We need the inner skeleton of a soft hand that is posed in 78 °C water and holds its pose cold. It is shut in a silicone jacket 5 mm thick, which needs at least 0.9 mm of cover on each face, 1.8 mm round the edge, and a way through to tie its two skins together.

The jacket's outline comes as a drawing. From the middle of the wrist's edge, y toward the fingers, the digit roots are at (-53, 68), (-24, 102), (-2, 103), (20, 102) and (37, 86) mm, thumb first. They point -38, -9, -1, 18 and 40° toward the little finger. The wrist is 48 mm wide, and the middle fingertip is at y = 160.

Hot, each digit folds double at 10 mm radius and returns to flat; thumb first, then little, middle, ring and index. Cold, a root carries 30 N mm. Breaks are healed by melting at 200 °C inside the jacket. Ten a year.

The skeleton must be stiff cold, soft but not molten at 78 °C, and able to fuse again at 200 °C. PLA does that. It is printed flat, since flat is the shape it has to return to, with solid bars so that beads run along the digits.

Thickness is 2 mm: the fold strains it 1/10 = 10%. Two 1 mm rims alone give 1.33 mm³, so 30 N mm makes 23 MPa.

A square grid lets silicone through in the palm and in every digit. The opening order sets each digit's bar and pore in mm: thumb 1/3, little 1/2, middle 2/3, ring 2/2, index 3/2. The palm has 2/2. Each digit's grid is aligned with the digit and starts 3 mm inside the root.

The edge stands 2 mm inside the jacket's outline, with a closed rim at least 1 mm wide. Where the rim would cut a pore to less than 0.6 of its area, the pore is left shut.

The model, in CadQuery:

```python
"""Mesh."""

import math
import cadquery as cq

MESH_T = 2
MARGIN = 2  # silicone round the edge of the mesh
MESH_RIM = 1  # closed rim round the grids
PALM_BAR, PALM_PORE = 2, 2
LEAST_PORE = 0.6  # a pore that the rim cuts below this share of its area is left shut
WRIST_W = 48
OUTLINE = [
    (-WRIST_W / 2, 0, 1), (-WRIST_W / 2, 12, 20), (-50.5, 42, 60), (-63, 67.5, 60),
    (-82, 91.5, 3.5), (-72, 97, 12), (-58, 91.5, 25),  # thumb
    (-40, 68, 4), (-32.5, 68, 4), (-31.5, 84, 60),
    (-37.5, 131, 60), (-37, 153, 5.3), (-25.5, 154.5, 5.3), (-19, 121, 100),  # index finger
    (-13.5, 99, 1.2), (-10.5, 99, 1.2),
    (-10.5, 140, 100), (-9, 160, 5.5), (3, 160, 5.5), (6.5, 134, 100),  # middle finger
    (7, 97.5, 1), (9.5, 97.5, 1), (18, 119, 100),
    (28, 148.5, 5.5), (40, 144.5, 5.5), (34.5, 118.5, 100),  # ring finger
    (25.5, 88, 0.9), (27.3, 87, 0.9),
    (46, 108.5, 40), (56.5, 118, 5.5), (65.5, 109.5, 5.5), (55.5, 95, 60),  # little finger
    (35, 69, 30), (33, 37, 50), (WRIST_W / 2, 14, 20), (WRIST_W / 2, 0, 1),
]
DIGITS = {  # root, way, bar, pore
    "thumb": ((-53, 68), -38, 1, 3),
    "index": ((-24, 102), -9, 3, 2),
    "middle": ((-2, 103), -1, 2, 3),
    "ring": ((20, 102), 18, 2, 2),
    "little": ((37, 86), 40, 1, 2),
}
ZONE_W, ZONE_L, ZONE_IN = 26, 70, 3  # each digit's own grid; it starts ZONE_IN inside the root


def flat_frame(root, way):
    """At the digit's root, with y along the digit."""
    return cq.Location((root[0], root[1], 0), (0, 0, 1), -way)


def flat_rect(width, height):
    """A flat rectangular face, centred."""
    return cq.Face.makeFromWires(cq.Workplane().rect(width, height).val())


def zone(frame, start):
    """The digit's lane, from start outward."""
    return flat_rect(ZONE_W, ZONE_L).moved(frame * cq.Location((0, start + ZONE_L / 2, 0)))


def outline(inset):
    """The flat hand, less inset all round."""
    hand = cq.Workplane()
    for i, (x, y, radius) in enumerate(OUTLINE):
        corner = cq.Vector(x, y)
        back = (cq.Vector(*OUTLINE[i - 1][:2]) - corner).normalized()
        ahead = (cq.Vector(*OUTLINE[(i + 1) % len(OUTLINE)][:2]) - corner).normalized()
        half = back.getAngle(ahead) / 2
        start = corner + back * (radius / math.tan(half))
        middle = corner + (back + ahead).normalized() * (radius / math.sin(half) - radius)
        end = corner + ahead * (radius / math.tan(half))
        hand = hand.lineTo(start.x, start.y) if i else hand.moveTo(start.x, start.y)
        hand = hand.threePointArc((middle.x, middle.y), (end.x, end.y))
    return cq.Face.makeFromWires(hand.close().offset2D(-inset).val())


def own_part(face, frame, start):
    """What the digit has of a flat face, from start outward."""
    return max(face.intersect(zone(frame, start)).Faces(), key=lambda part: part.Area())


def pores_in(field, frame, bar, pore):
    """What crossing bars leave open of a field: with a bar or a pore on the centre line, whichever leaves more."""
    pitch, box = bar + pore, field.moved(frame.inverse).BoundingBox()
    reach = math.ceil(box.DiagonalLength / pitch)
    across, along = flat_rect(2 * box.DiagonalLength, bar), flat_rect(bar, 2 * box.DiagonalLength)
    rows = field.cut(
        *[across.moved(frame * cq.Location((0, box.ymin - bar / 2 + k * pitch, 0))) for k in range(1, reach)]
    )
    grids = [
        rows.cut(
            *[along.moved(frame * cq.Location(((k + shift) * pitch, box.center.y, 0))) for k in range(-reach, reach)]
        )
        for shift in (0, 0.5)
    ]
    kept = [[face for face in grid.Faces() if face.Area() > LEAST_PORE * pore**2] for grid in grids]
    return max(kept, key=lambda faces: sum(face.Area() for face in faces))


def pores():
    """The flat pores of each digit and of the palm."""
    inside = outline(MARGIN + MESH_RIM)
    found, palm = [], inside
    for root, way, bar, pore in DIGITS.values():
        frame = flat_frame(root, way)
        found += pores_in(own_part(inside, frame, -ZONE_IN), frame, bar, pore)
        palm = palm.cut(own_part(inside, frame, -ZONE_IN - PALM_BAR))
    return found + pores_in(palm, cq.Location(), PALM_BAR, PALM_PORE)


def make_mesh():
    """PLA skeleton, printed flat: that is the shape which it remembers."""
    plan = outline(MARGIN).cut(*pores())
    return cq.Workplane().newObject(plan.Faces()).extrude(MESH_T).translate((0, 0, -MESH_T / 2))


result = make_mesh()
```
